The folding arms of a drone are locked by hand levers. The end of each lever needs a grip that is also the lever's stop.

- The lever's blade is aluminium, 28 mm wide and 4 mm thick, and ends 94 mm from its pivot.
- When shut, the blade slopes 9° toward a 50 mm carbon-fibre arm tube, whose surface lies 19 mm from the pivot's axis. The bare blade's end is then 2.3 mm off the tube. The grip must close that gap without marking the carbon.
- A 6 mm magnet lies in the blade, 55 mm from the pivot. It must be covered, and a switch must still sense it.
- Hand force: 90 N, often with wet gloves.
- Outdoors, fertiliser, hose washing.
- 80,000 a year.

Grip, soft stop and magnet cover can all be one rubber sock pushed over the blade. EPDM suits the weather, doesn't scratch carbon and doesn't disturb the magnet's field.

The pocket is 45 mm deep, so the sleeve starts 49 mm from the pivot and covers the magnet, which begins at 52 mm. Its opening is 3.6 × 26.8 mm on a 4 × 28 mm blade. That stretch holds it without glue.

The outside is 8 × 32 mm, which leaves about 2 mm of rubber on each face once fitted, and the end is closed by 2 mm. The sleeve's tip is then 96 mm from the pivot, and there its lower edge just meets the arm tube at 9°. The long edges are rounded to 2.5 mm for the hand. The section is symmetrical, so either side may face the arm.

The model, in FreeCAD:

```python
"""Latch sleeve. x runs along the blade from the sleeve's open end, which lies 49 mm from the lever's pivot; z runs across the blade's width."""

import FreeCAD as App
import Part
from FreeCAD import Vector

HANDLE_W = 28
HANDLE_T = 4
GRIP_L = 45
GRIP_WALL = 2


def block(length, w, h):
    """A box from x = 0, centred on the x axis."""
    return Part.makeBox(length, w, h, Vector(0, -w / 2, -h / 2))


sleeve = block(GRIP_L + GRIP_WALL, HANDLE_T + 2 * GRIP_WALL, HANDLE_W + 2 * GRIP_WALL)
sleeve = sleeve.makeFillet(2.5, [e for e in sleeve.Edges if e.BoundBox.XLength > GRIP_L])
sleeve = sleeve.cut(block(GRIP_L, HANDLE_T - 0.4, HANDLE_W - 1.2))

result = sleeve
Part.show(result)
```
